A turntable's spindle housing and its motor stand side by side on this part, which must lift out as a unit and return to its place. Datum: spindle axis, and the top of the floor pan. Housing (32 mm spigot, four M4 on a 24.5 mm radius) and motor (56.4 mm square, 38.1 mm pilot, M4 on a 47.14 mm square, at x = 95.8) stand on a face 32 mm up. Below it turn the pulleys, up to 95 mm across, between 9 and 28 mm up. A sensor bracket takes M3 at (-58, ±7). The pan has 6 mm dowels at x = -88 and 145, and M4 threads at y = ±32 beside them. The unit passes an opening from x = -100 to 157, y = ±48. Belt pull peaks at 79 N. Quantity: 1200 yearly.

Spindle and motor must keep their distance under belt pull, so both sit on one flat top, and the pull stays within that sheet. A laser-cut, bent bridge of 3 mm steel gives the top, two legs and two feet in one piece. Steel of that thickness takes M4 threads directly, so no nuts have to be reached underneath.

The underside is 29 mm above the pan, 1 mm over the pulley. The sides stay open, because the large pulley is wider than the 90 mm bridge. The right leg's outside is at x = 132, so its bend begins at 126, just past the motor's edge at 124; the left leg stands out at -75 to leave top surface for the sensor bracket.

The left foot has a 6.1 mm hole for its dowel, so the unit returns within 0.1 mm, and 4.5 mm holes for the screws. The right foot's three holes are slots along x, 6.1 × 7.1 mm for the dowel and 4.5 × 5.5 mm for the screws. At 0.1 mm a bend, the four bends between the feet can put the holes' distance out by 0.4 mm; two round holes would allow only 0.1 mm, and the bridge might not go onto both dowels, while the slot allows 0.6 mm. The left dowel alone sets the place along x. At 251 × 90 mm the bridge passes the opening with 3 mm to spare on every side; the large pulley has only 0.5 mm.

The model, in build123d:

```python
"""Drive bridge. x and y count from the spindle axis, and z from 10 mm below the top of the floor pan."""

import math
from build123d import *

WAY = {"+X": (1, 0, 0), "-X": (-1, 0, 0), "+Y": (0, 1, 0), "-Y": (0, -1, 0), "+Z": (0, 0, 1), "-Z": (0, 0, -1)}


def polar(radius, angle, centre=(0, 0)):
    return centre[0] + radius * math.cos(math.radians(angle)), centre[1] + radius * math.sin(math.radians(angle))


def ring_of(radius, count, first=0, centre=(0, 0)):
    return [polar(radius, first + 360 * k / count, centre) for k in range(count)]


def grid(xs, ys):
    return [(x, y) for x in xs for y in ys]


def row(pitch, count, centre=0):
    return [centre + pitch * (k - (count - 1) / 2) for k in range(count)]


def square(side, centre=(0, 0)):
    return grid(row(side, 2, centre[0]), row(side, 2, centre[1]))


PLATE = 3  # thickness of the sheet
CLEAR = {2: 2.4, 2.5: 2.9, 3: 3.4, 4: 4.5, 5: 5.5, 6: 6.6}  # clearance holes
NEMA23 = (56.4, 56, 47.14, 5.1, 38.1, 1.6, 6.35, 21, 0.5)
HTD3 = (3, 9, 0.8, 0.38, 1.15)
PAN_Z = (7, 10)
DISK_TEETH, DISK_PINION, DISK_BELT = 96, 16, 125
BRIDGE_TOP, BRIDGE_LEGS, BRIDGE_HALF, BRIDGE_FOOT = 42, (-75, 132), 45, 22
BRIDGE_SCREWS = grid((BRIDGE_LEGS[0] - 13, BRIDGE_LEGS[1] + 13), (-32, 32))
BRIDGE_DOWELS, BRIDGE_DOWEL = [(x, 0) for x, _ in BRIDGE_SCREWS[::2]], 6  # a drive lifts out through the deck as a unit, and goes back to its place
BRIDGE_SLOT = 1  # the right foot's holes are so much longer along x, since four bends lie between the feet
HOUSING_SCREWS = ring_of(24.5, 4, 45)
INDEX_FIXINGS = [(-58, -7), (-58, 7)]
ADD = Mode.ADD
CUT = Mode.SUBTRACT


def outline(*points):
    """A sketch through corners (u, v) or (u, v, radius)."""
    corners, edges = [], []
    for before, here, after in zip(points[-1:] + points[:-1], points, points[1:] + points[:1]):
        p = Vector(*here[:2])
        a, b = (Vector(*before[:2]) - p).normalized(), (Vector(*after[:2]) - p).normalized()
        radius, half = here[2] if len(here) > 2 else 0, math.radians(a.get_angle(b)) / 2
        back = radius / math.tan(half)
        corners.append((p + a * back, p + (a + b).normalized() * (radius / math.sin(half) - radius) if radius else None, p + b * back))
    for (start, middle, end), following in zip(corners, corners[1:] + corners[:1]):
        if middle is not None:
            edges.append(Edge.make_three_point_arc(start, middle, end))
        if (following[0] - end).length > 1e-6:
            edges.append(Edge.make_line(end, following[0]))
    return Face(Wire(edges))


def oblong(u0, u1, v0, v1, radius=0):
    return outline((u0, v0, radius), (u1, v0, radius), (u1, v1, radius), (u0, v1, radius))


def centred(width, height, radius=0, at=(0, 0)):
    return oblong(at[0] - width / 2, at[0] + width / 2, at[1] - height / 2, at[1] + height / 2, radius)


def disc(diameter, at=(0, 0)):
    return Pos(*at) * Face(Wire.make_circle(diameter / 2))


def bent(thickness, *points):
    """The section of a bent sheet that lies left of a path; a corner's third number is its inner radius."""
    ways = [(Vector(*b[:2]) - Vector(*a[:2])).normalized() for a, b in zip(points, points[1:])]
    near, far = [], []
    for point, a, b in zip(points, ways[:1] + ways, ways + ways[-1:]):
        shift = Vector(-a.Y - b.Y, a.X + b.X) * (thickness / (1 + a.dot(b)))
        inner, turn = point[2] if len(point) > 2 else thickness, a.cross(b).Z
        radii = (0, 0) if abs(turn) < 1e-9 else (inner + thickness, inner) if turn > 0 else (inner, inner + thickness)
        near.append((*point[:2], radii[0]))
        far.append((point[0] + shift.X, point[1] + shift.Y, radii[1]))
    return outline(*near, *far[::-1])


def prism(axis, sketches, start, end, mode=ADD):
    """Extrudes sketches along an axis; their u and v are the two other axes, in the order x, y, z."""
    plane = {"X": Plane.YZ.offset(start), "Y": Plane.XZ.offset(-start), "Z": Plane.XY.offset(start)}[axis]
    faces = [plane * s for s in (sketches if isinstance(sketches, list) else [sketches])]
    extrude(faces, amount=abs(end - start), dir=WAY[("+" if end > start else "-") + axis], mode=mode)


def holes(axis, diameter, spots, start, end):
    prism(axis, [disc(diameter, spot) for spot in spots], start, end, CUT)


def pitch_radius(belt, teeth):
    return belt[0] * teeth / (2 * math.pi)


def centres(belt, teeth, first, second):
    """Distance of two pulleys under an endless belt."""
    r1, r2 = pitch_radius(belt, first), pitch_radius(belt, second)
    distance = belt[0] * teeth / 2
    for _ in range(30):
        lean = math.asin((r1 - r2) / distance)
        distance = (belt[0] * teeth - r1 * (math.pi + 2 * lean) - r2 * (math.pi - 2 * lean)) / (2 * math.cos(lean))
    return distance


def disk_motor_x():
    return centres(HTD3, DISK_BELT, DISK_TEETH, DISK_PINION)


(left, right), foot = BRIDGE_LEGS, PAN_Z[1] + PLATE
with BuildPart() as bridge:
    prism("Y", bent(PLATE, (right + BRIDGE_FOOT, foot), (right, foot), (right, BRIDGE_TOP), (left, BRIDGE_TOP), (left, foot), (left - BRIDGE_FOOT, foot)), -BRIDGE_HALF, BRIDGE_HALF)
    top, seat = (BRIDGE_TOP - PLATE, BRIDGE_TOP), (disk_motor_x(), 0)
    holes("Z", 32.3, [(0, 0)], *top)
    holes("Z", NEMA23[4] + 1, [seat], *top)
    holes("Z", 4, HOUSING_SCREWS + square(NEMA23[2], seat), *top)
    holes("Z", 3, INDEX_FIXINGS, *top)
    holes("Z", CLEAR[4], BRIDGE_SCREWS[:2], PAN_Z[1], foot)
    holes("Z", BRIDGE_DOWEL + 0.1, BRIDGE_DOWELS[:1], PAN_Z[1], foot)  # this dowel alone sets the place along x
    for size, spots in ((CLEAR[4], BRIDGE_SCREWS[2:]), (BRIDGE_DOWEL + 0.1, BRIDGE_DOWELS[1:])):
        prism("Z", [centred(size + BRIDGE_SLOT, size, size / 2, spot) for spot in spots], PAN_Z[1], foot, CUT)

result = bridge.part
```
